The innermost of three sliding balance weights on a rotor's two arm tubes; it holds the others. It should weigh at least 1 t. Datum: midway between the tubes; y across, z up. Sizes in mm.

- Tubes: 330 in diameter at y = ±440. They run in bronze bushes 360 outside and 90 long, whose 388 flanges lie on the gear side.
- Sixteen M24 bolts come from the gear side at (±80, ±305), (±220, ±305), (±660, ±305) and (±730, ±250), with 98 kN each, and reach 37 into the slab.
- Gear side: dowels of 20 at (±760, 130), an axle end of 25 at (0, 0), a shaft bush of 23 at (-570.6, -213.2), a cable clip M5 at (12, -228).
- Far side: a cable tube M20 x 1.5 at (90, -130), rubber stops M8 at (±640, 0).

The nuts hold 2.3 MN through the bush flanges. Bushes and axle need grease from outside. A crane handles it. Room: 1,850 x 800 x 165. Three a year.

Mass is the purpose, so this is plain S235 plate: 1,680 x 720 x 150 mm with 55 mm corners, about 1.16 t. It is flame cut, the usual way through steel this thick. Flame-cut holes are too rough for a bush, and boring so large a plate is awkward. I cut them to 366 mm, set the bushes on mandrels at the right spacing and pour resin into the 3 mm gap, with a waxed rod in each grease way to keep it open. The pull does not go through the resin: each flange bears on the slab's face with 1.17 MN over some 12,500 mm², or 94 MPa. The M24 threads are 45 mm deep, and the bolts fill 37 mm of them, one and a half diameters, for 98 kN each. Grease ways run in from both sides, 55 mm above the middle, to the bushes, and one from the far face to the axle. Two M30 threads in the top edge, above the tubes, take lifting eyes. The outer edges have a 1 mm chamfer so that paint holds.

The model, in CadQuery:

```python
"""Inner slab, drawn lying on its gear side: x here is the brief's y, y is its z, and z runs from the gear side to the far side."""

import math
import cadquery as cq

TUBE_Y = 440  # half the spacing of the tubes
SIDES = (-1, 1)
UP, DOWN = (0, 0, 1), (0, 0, -1)
PLATE_CHAMFER = 1  # round both faces of the thick plates, so that paint holds and hands are safe
SLAB_T = 150
SLAB_Y = 840
SLAB_Z = 360
SLAB_CHAMFER = 55
BUFFER_STUD = 23
BEDDING_D, BEDDING_CHAMFER = 366, 0.5  # each pair of bushes stands on mandrels in its flame-cut holes, and resin is poured round it
SLAB_GREASE_Z, GREASE_WAY = 55, 140  # a nipple in each side of each slab; its way is drilled in two steps
SPUR_MODULE = 5
NUT_TEETH = 80
DRIVE_TEETH = 20
DRIVE_ANGLE = 53 * 360 / NUT_TEETH  # the pinion's place round the near nut
DRIVE_REACH = SPUR_MODULE * (NUT_TEETH + DRIVE_TEETH) / 2
DRIVE_AT = (-TUBE_Y + DRIVE_REACH * math.cos(math.radians(DRIVE_ANGLE)), DRIVE_REACH * math.sin(math.radians(DRIVE_ANGLE)))
TIE_BOLTS = [(sy * y, sz * z) for y, z in ((80, 305), (220, 305), (660, 305), (730, 250)) for sy in SIDES for sz in SIDES]
SLAB_DOWELS = [(-760, 130), (760, 130)]
CONDUIT_AT = (90, -130)
CONDUIT_D = 20
CONDUIT_THREAD = 20
COARSE = {3: 0.5, 4: 0.7, 5: 0.8, 6: 1, 8: 1.25, 10: 1.5, 12: 1.75, 16: 2, 20: 2.5, 24: 3, 30: 3.5}
TAP_DRILL = {8: 6.8, 12: 10.2}


def level(points, z):
    return [(x, y, z) for x, y in points]


def drilled(places, along, d, depth, wide=None, wide_depth=0):
    """Drills with a pointed end, opened out to the diameter wide as far as wide_depth."""
    r = d / 2
    mouth = [(wide / 2, 0), (wide / 2, wide_depth), (r, wide_depth)] if wide else [(r, 0)]
    tool = (
        cq.Workplane("XZ")
        .polyline([(0, 0), *mouth, (r, depth), (0, depth + 0.6 * r)])
        .close()
        .revolve(360, (0, 0, 0), (0, 1, 0))
        .val()
    )
    return [tool.moved(cq.Plane(origin=at, normal=along).location) for at in places]


def reamed(places, along, d, depth):
    return drilled(places, along, d - 0.25, depth + 1, d, depth + 0.5)


def tapped(places, along, size, length, pitch=None, depth=None):
    """Drilled three pitches past the thread, or on to depth as a passage. A hole that goes through is given a length beyond the far face."""
    core = size - pitch if pitch else TAP_DRILL.get(size, size - COARSE[size])
    pitch = pitch or COARSE[size]
    return drilled(places, along, core, depth or length + math.ceil(3 * pitch), size, length)


TUBES = [(s * TUBE_Y, 0) for s in SIDES]


def grease_ways(d):
    """From both sides of the slab to the circle of this diameter round each tube, where the bushes sit."""
    depth = math.ceil(SLAB_Y - TUBE_Y - math.sqrt((d / 2) ** 2 - SLAB_GREASE_Z ** 2)) + 4
    ways = []
    for s in SIDES:
        ways += tapped([(s * SLAB_Y, SLAB_GREASE_Z, SLAB_T / 2)], (-s, 0, 0), 16, 12, pitch=1.5, depth=GREASE_WAY)
        ways += drilled([(s * (SLAB_Y - GREASE_WAY), SLAB_GREASE_Z, SLAB_T / 2)], (-s, 0, 0), 12, depth - GREASE_WAY)
    return ways


AXLE_SPIGOT_D = 25
AXLE_SPIGOT_L = 24
DRIVE_BUSH = (23, 25)
LEAD_CLIP_AT = (12, -228)
INNER_SLAB_HOLES = {
    "eyes": tapped([(y, SLAB_Z, SLAB_T / 2) for y, _ in TUBES], (0, -1, 0), 30, 50),
    "lead": tapped([(*CONDUIT_AT, SLAB_T)], DOWN, CONDUIT_D, CONDUIT_THREAD + 3, pitch=1.5, depth=SLAB_T + 1),
    "clip": tapped([(*LEAD_CLIP_AT, 0)], UP, 5, 14),
    "grease": grease_ways(BEDDING_D),
    "axle grease": tapped([(0, 0, SLAB_T)], DOWN, 16, 12, pitch=1.5, depth=SLAB_T - AXLE_SPIGOT_L - 4),
    "bolts": tapped(level(TIE_BOLTS, 0), UP, 24, 45),
    "dowels": reamed(level(SLAB_DOWELS, 0), UP, 20, 26),
    "axle": reamed([(0, 0, 0)], UP, AXLE_SPIGOT_D, AXLE_SPIGOT_L + 2),
    "shaft": reamed([(*DRIVE_AT, 0)], UP, DRIVE_BUSH[0], DRIVE_BUSH[1] + 0.5),
    "buffers": tapped([(s * (TUBE_Y + 200), 0, SLAB_T) for s in SIDES], DOWN, 8, BUFFER_STUD + 3),
}


def end_slab(holes):
    slab = (
        cq.Workplane("XY")
        .box(2 * SLAB_Y, 2 * SLAB_Z, SLAB_T, centered=(True, True, False))
        .edges("|Z")
        .chamfer(SLAB_CHAMFER)
        .faces("|Z")
        .edges()
        .chamfer(PLATE_CHAMFER)
        .faces(">Z")
        .workplane(origin=(0, 0, 0))
        .pushPoints(TUBES)
        .hole(BEDDING_D)
        .edges("%CIRCLE")
        .chamfer(BEDDING_CHAMFER)
    )
    for group in holes.values():
        for hole in group:
            slab = slab.cut(cq.Workplane(obj=hole))
    return slab


result = end_slab(INNER_SLAB_HOLES)
```
